- Large gear of a hand carder; it drives the small drum at half the crank's speed.
- Datum: front frame's inner face, counting rearward.
- Mate: 32 teeth, module 2.75, 14.5°, 14 mm wide from 4 mm. Root radius 42.9, tip 49.8, teeth 5.5 mm thick on the 44 mm pitch radius. Axes 131.8 to 132.5 mm apart, drawn at 132; flanks stay unfinished.
- Drum core's front face at 24 mm, with an 18.92 mm bore; the bearing in it starts 3 mm down and must be kept in by its outer ring only (inner ring 12.9 mm).
- On a 19 mm radius the core has three pockets, 9.6 mm wide and 4.2 mm deep, and midway between them three holes for 2.9 × 16 tapping screws from behind, through a 6 mm wall.
- A 12.5 mm spacer stands still in the middle.
- Behind the rim, a ramp starts at 19.5 mm and another drum at 24 mm.
- 16 N m in a jam. 55 °C in storage. 300 a year.

The mate's teeth stand outside their pitch circle, so these lie inside theirs: root 81.4 mm, tip 88.3 mm, with 0.8 mm left at both tips. I take the 0.65 mm of backlash off these teeth, which makes them 2.49 mm thick on the pitch circle and 3.36 mm at the foot. A jam gives 182 N: 182 × 4.2 / (14 × 3.36² / 6) is about 29 MPa. That is close to the 35 MPa I allow for printed PETG, so the gear prints flat, with the beads running round the teeth.

The rim is 14 mm thick and stays clear of ramp and drum. A 50 mm hub reaches back to the core.

Only one feature centres the gear: an 18.72 mm spigot, 2.8 mm long, which also traps the bearing's outer ring. Its 15.3 mm bore clears the spacer. Three 9 mm dogs, 4 mm long, share the torque: 281 N each, or 9 MPa clear of their chamfers. The screws only hold. Six spokes save plastic.

The part in CadQuery (millimetres):

```python
"""Driven gear. Its front face is z = 0, 4 mm behind the front frame's inner face, and it reaches back along -z."""

from math import acos, asin, cos, degrees, hypot, pi, radians, sin, tan
import cadquery as cq

MODULE, PRESSURE_ANGLE, BACKLASH = 2.75, 14.5, 0.65  # the teeth run as printed, with 0.5 of backlash left at the closest setting
DRIVEN_TEETH = 64
DRIVEN_RADII = (81.4, 83.8, 87.7, 88.3)
DRIVE_TOOTH = 5.5  # thickness on the pitch circle
DRIVEN_TOOTH = pi * MODULE - DRIVE_TOOTH - BACKLASH
WINDOW_R, SPOKE_ROOT_R, GEAR_SPOKE_W, GEAR_SPOKE_ANGLE = 70, 29.5, 8, 21
GEAR_T = 14
GEAR_HUB_L = 6
DRIVEN_HUB_D = 50
SPIGOT_L, SPIGOT_BORE, GEAR_SCREW_R, GEAR_SCREW_L = 3, 15.3, 19, 16
DOG_D, DOG_L = 9, 4  # three dogs on the large gear's hub drive the small drum
BEARING_OD = 19
PRESS = 0.08
PRINT_PLAY = 0.2
BEARING_SEAT = BEARING_OD - PRESS
CHAMFER = 0.5
GEAR_L = GEAR_T + GEAR_HUB_L
SEAM_ANGLE = -75
WALL_T = 6
TAPPING_PILOT = 2.4


def polar(r, angle):
    return r * cos(radians(angle)), r * sin(radians(angle))


def toothed(teeth, radii, thickness, phase=0):
    """A gear's outline: round-tipped teeth and round roots."""
    root, foot, top, tip = radii
    pitch_r, step, pressure = MODULE * teeth / 2, 360 / teeth, radians(PRESSURE_ANGLE)
    base_r = pitch_r * cos(pressure)

    def flank(r, side, turn=0):
        a = acos(min(base_r / r, 1))
        half = (thickness / 2 / pitch_r + tan(pressure) - pressure - tan(a) + a) * max(base_r / r, 1)
        return polar(r, turn + side * degrees(half))

    middle = (max(foot, base_r) + top) / 2
    outline = cq.Workplane("XY").moveTo(*flank(foot, -1, phase * step))
    for k in range(teeth):
        turn = (k + phase) * step
        outline = (
            outline.threePointArc(flank(middle, -1, turn), flank(top, -1, turn))
            .threePointArc(polar(tip, turn), flank(top, 1, turn))
            .threePointArc(flank(middle, 1, turn), flank(foot, 1, turn))
            .threePointArc(polar(root, turn + step / 2), flank(foot, -1, turn + step))
        )
    return outline.close()


def bays(inner, outer, spoke, angle, *rounds):
    """The six openings between a hub, a rim and straight spokes; their corners are rounded at the rim, then at the hub."""
    middle = angle + 30
    half_in, half_out = (30 - degrees(asin(spoke / 2 / r)) for r in (inner, outer))
    bay = (
        cq.Workplane("XY")
        .moveTo(*polar(inner, middle - half_in))
        .lineTo(*polar(outer, middle - half_out))
        .threePointArc(polar(outer, middle), polar(outer, middle + half_out))
        .lineTo(*polar(inner, middle + half_in))
        .threePointArc(polar(inner, middle), polar(inner, middle - half_in))
        .close()
        .extrude(-GEAR_T)
    )
    for r, size in zip((outer, inner), rounds):
        bay = (
            bay.edges("|Z")
            .filter(lambda e: abs(hypot(e.Center().x, e.Center().y) - r) < 0.01)
            .fillet(size)
        )
    openings = bay
    for k in range(1, 6):
        openings = openings.union(bay.rotate((0, 0, 0), (0, 0, 1), 60 * k))
    return openings


GEAR_SCREWS = [polar(GEAR_SCREW_R, SEAM_ANGLE + 60 + 120 * k) for k in range(3)]
DOGS = [polar(GEAR_SCREW_R, SEAM_ANGLE + 120 * k) for k in range(3)]

hub = cq.Workplane("XY").circle(DRIVEN_HUB_D / 2).extrude(-GEAR_L)
# centres the gear and traps the bearing
spigot = cq.Workplane("XY").circle((BEARING_SEAT - PRINT_PLAY) / 2).extrude(-(GEAR_L + SPIGOT_L - PRINT_PLAY))
bore = cq.Workplane("XY").circle(SPIGOT_BORE / 2).extrude(-(GEAR_L + SPIGOT_L))
dogs = cq.Workplane("XY").pushPoints(DOGS).circle(DOG_D / 2).extrude(-(GEAR_L + DOG_L))
pilots = (
    cq.Workplane("XY")
    .workplane(offset=-GEAR_L)
    .pushPoints(GEAR_SCREWS)
    .circle(TAPPING_PILOT / 2)
    .extrude(GEAR_SCREW_L - WALL_T + 2)
)

gear = (
    toothed(DRIVEN_TEETH, DRIVEN_RADII, DRIVEN_TOOTH, 0.5)
    .extrude(-GEAR_T)
    .cut(bays(SPOKE_ROOT_R, WINDOW_R, GEAR_SPOKE_W, GEAR_SPOKE_ANGLE, 7, 14))
    .union(hub)
    .union(spigot)
    .cut(bore)
    .union(dogs)
    .edges("<Z")
    .chamfer(CHAMFER)
    .cut(pilots)
)

result = gear
```
